A small aircraft is switched on with a finger through its top cover. This part passes the push to a switch inside. All positions are from the centre of the cover's opening, on the outer face.

- The opening is 10.6 x 9.6 mm with 3.3 mm corners, seen from straight above, and its sides are vertical. The wall is 1.3 mm thick.
- The cover slopes 9°, rising toward the tail.
- The switch's plunger, 2.2 mm across, ends 7.8 mm vertically below. Its own spring returns it.
- Lamps shine through holes 9 mm behind; leave them free.
- The part must not fall out, whichever way up the aircraft is.
- It should forgive small errors in height without holding the switch down.
- Dry outdoor use, up to 40 °C. 10,000 a year.

The switch supplies the return force, so the button can float and needs no hinge or spring. I press it in silicone, which yields if the switch stands slightly high.

The cap is 10 x 9 mm, 0.3 mm clear of the opening left and right and 0.15 mm or more fore and aft, and stands 0.2 mm above the cover. Below it a flange of 13 x 12 mm and 0.7 mm thickness laps the opening by at least 0.9 mm on every side, so the button can't come out upward. The switch keeps it from dropping inward.

Cap and flange follow the 9° slope, but the stem points straight down along the plunger's travel. It tapers by 2° a side, to leave the mould, and ends about 3.1 mm wide. That still covers the 2.2 mm plunger when the cap sits 0.3 mm to one side.

The model, in build123d:

```python
"""Power button. The centre of the cover's opening, on the outer face, is at (0, 84, 63.5); +y points to the tail, +z up."""

import math
from functools import cache
from build123d import *

WALL = 1.3
BUTTON_Y, BUTTON_W, BUTTON_L, TAIL_CAP, TAIL_CAP_RISE = 84, 10, 9, 63.5, 9
BOARD_T = 1.2
TAIL_BOARD_Z = 52
SWITCH_H = 2.5


def slope(degrees):
    return math.tan(math.radians(degrees))


def rect(x0, x1, y0, y1, r=0):
    return [(x0, y0, r), (x1, y0, r), (x1, y1, r), (x0, y1, r)]


def pad(x, y, w, l, r=0):
    return rect(x - w / 2, x + w / 2, y - l / 2, y + l / 2, r)


def corners(points):
    """Each corner (x, y, radius) of an outline, with the directions that lead into it and out of it."""
    spots = [Vector(p[0], p[1]) for p in points]
    for k, p in enumerate(points):
        yield spots[k], p[2] if len(p) > 2 else 0, (spots[k] - spots[k - 1]).normalized(), (spots[(k + 1) % len(spots)] - spots[k]).normalized()


def outline(points, plane=Plane.XY, at=0):
    """A face from corners (x, y) or (x, y, radius)."""
    runs = []
    for p, r, a, b in corners(points):
        turn = math.radians(a.get_angle(b)) / 2
        reach = r * math.tan(turn)
        runs.append((p - a * reach, p + (b - a).normalized() * (r / math.cos(turn) - r), p + b * reach) if r else (p,))
    edges = []
    for run, following in zip(runs, runs[1:] + runs[:1]):
        if len(run) > 1:
            edges.append(Edge.make_three_point_arc(*run))
        edges.append(Edge.make_line(run[-1], following[0]))
    return plane.offset(at) * Face(Wire(edges))


def peg(spot, start, end, d, draft=0, plane=Plane.XY):
    """A round of diameter d at start, which narrows toward end."""
    base = Plane(plane.from_local_coords((*spot, start)), x_dir=plane.x_dir, z_dir=plane.z_dir * math.copysign(1, end - start))
    high = abs(end - start)
    return Solid.make_cone(d / 2, d / 2 - high * slope(draft), high, base) if draft else Solid.make_cylinder(d / 2, high, base)


def tilted(y, z, rise):
    return Plane((0, y, z), x_dir=(1, 0, 0), z_dir=(0, -slope(rise), 1))


@cache
def make_power_button():
    top = tilted(BUTTON_Y, TAIL_CAP, TAIL_CAP_RISE)
    with BuildPart() as part:
        extrude(outline(pad(0, 0, BUTTON_W + 3, BUTTON_L + 3, 4), top, -WALL), 0.7, dir=-top.z_dir)
        extrude(outline(pad(0, 0, BUTTON_W, BUTTON_L, 3), top, -WALL), WALL + 0.2, dir=(0, 0, 1))
        add(peg((0, BUTTON_Y), TAIL_CAP - 1, TAIL_BOARD_Z + BOARD_T + SWITCH_H, 3.6, 2))  # reaches the switch
    return part.part


result = make_power_button()
```
